A hand pulls with up to 250 N, square to this rod, on a ball at its outer end to turn the hub of a bench press. Measured along the rod from the hub's axis, the hub has a 16 mm bore from its outside at 35 mm down to a floor at 23 mm, then an M12 × 1.25 thread that opens at 12 mm into a hollow where a screw passes and nothing may stick out; the ball has an M10 thread 18 mm deep behind a flat, and its centre, 22.5 mm beyond that flat, belongs at 246 mm. The rod is handled all day in a workshop, and at three per press 6,000 are needed a year.

Bending decides this part. If the M12 end carried it alone, its 10.1 mm relief would see 250 × 223 / 102 = 547 MPa. So the full shank goes 12 mm into the hub's bore, 0.03 mm smaller than it, and the thread only pulls the shoulder onto the floor. The bending then peaks at the hub's outside: 250 × 211 / 402 = 131 MPa, which 42CrMo4 carries easily.

From shoulder to shoulder the rod is 200.5 mm long, which puts the ball's centre at 246. The inner thread is 11 mm long and ends flush with the hollow. The outer M10 is 15 mm long, so the ball's flat seats before the thread bottoms.

It is turned from 16 mm bright bar, with a relief at each shoulder so that both faces seat flat. A 5 mm hexagon socket in the outer end lets the fitter tighten the rod without marking it. Chrome keeps a handled surface from rusting.

CAD program (build123d, mm):

```python
"""Spoke. Its shoulder meets the socket's floor at z = 0."""

from math import radians, tan
from build123d import *

EDGE = 0.5
SEAT_PLAY = 0.03
PITCH = {4: 0.7, 6: 1, 8: 1.25, 10: 1.5, 12: 1.25, 16: 2, 20: 2.5}  # ISO 261, coarse but for M12
HUB_D = 70
SPOKE_D = 16
GRIP_R = 246
SPOKE_SEAT_R, ROOT_THREAD, ROOT_L = 23, 12, 11  # the full shank sits in a bored socket, which takes the bending
SPOKE_HEX = (5, 5.1, 6, 8)  # to tighten the spoke by
KNOB_FLAT = 22.5
KNOB_THREAD = 10
KNOB_THREAD_L = 15
SPOKE_L, SOCKET_L = GRIP_R - KNOB_FLAT - SPOKE_SEAT_R, HUB_D / 2 - SPOKE_SEAT_R
FLIP = Rot(180, 0, 0)


def turned(points, blends=()):
    """A solid of revolution about z from (radius, z) corners; blends: (corner number, radius)."""
    with BuildPart() as body:
        with BuildSketch(Plane.XZ) as section:
            Polygon(*points, align=None)
            for corner, radius in blends:
                fillet(section.vertices().sort_by_distance((*points[corner], 0))[0], radius)
        revolve()
    return body.part


def point(d):
    """The length of a 118 degree drill's point."""
    return d / 2 * tan(radians(31))


def drilled(d, depth):
    """The room of a blind hole, from z = 0 upward."""
    return turned([(0, 0), (d / 2, 0), (d / 2, depth), (0, depth + point(d))])


def hex_socket(flats, pilot, depth, pilot_depth):
    """The room of a broached socket, from z = 0 downward."""
    with BuildPart() as room:
        with BuildSketch():
            RegularPolygon(flats / 2, 6, major_radius=False)
        extrude(amount=-depth)
        add(FLIP * drilled(pilot, pilot_depth))
    return room.part


def stud(d, length, z, way):
    """Corners of a threaded end with relief and chamfer, from its shoulder at z along way, 1 or -1."""
    r, deep, relief = d / 2, 0.75 * PITCH[d], 2 * PITCH[d]
    corners = [(r - deep, 0), (r - deep, relief), (r, relief), (r, length - deep), (r - deep, length), (0, length)]
    return [(x, z + way * h) for x, h in corners][::way]


r, fit = SPOKE_D / 2, (SPOKE_D - SEAT_PLAY) / 2
shank = [(fit - EDGE, 0), (fit, EDGE), (fit, SOCKET_L + 1), (r, SOCKET_L + 2), (r, SPOKE_L)]
with BuildPart() as spoke:
    add(turned([*stud(ROOT_THREAD, ROOT_L, 0, -1), *shank, *stud(KNOB_THREAD, KNOB_THREAD_L, SPOKE_L, 1)]))
    with Locations((0, 0, SPOKE_L + KNOB_THREAD_L)):
        add(hex_socket(*SPOKE_HEX), mode=Mode.SUBTRACT)

result = spoke.part
```
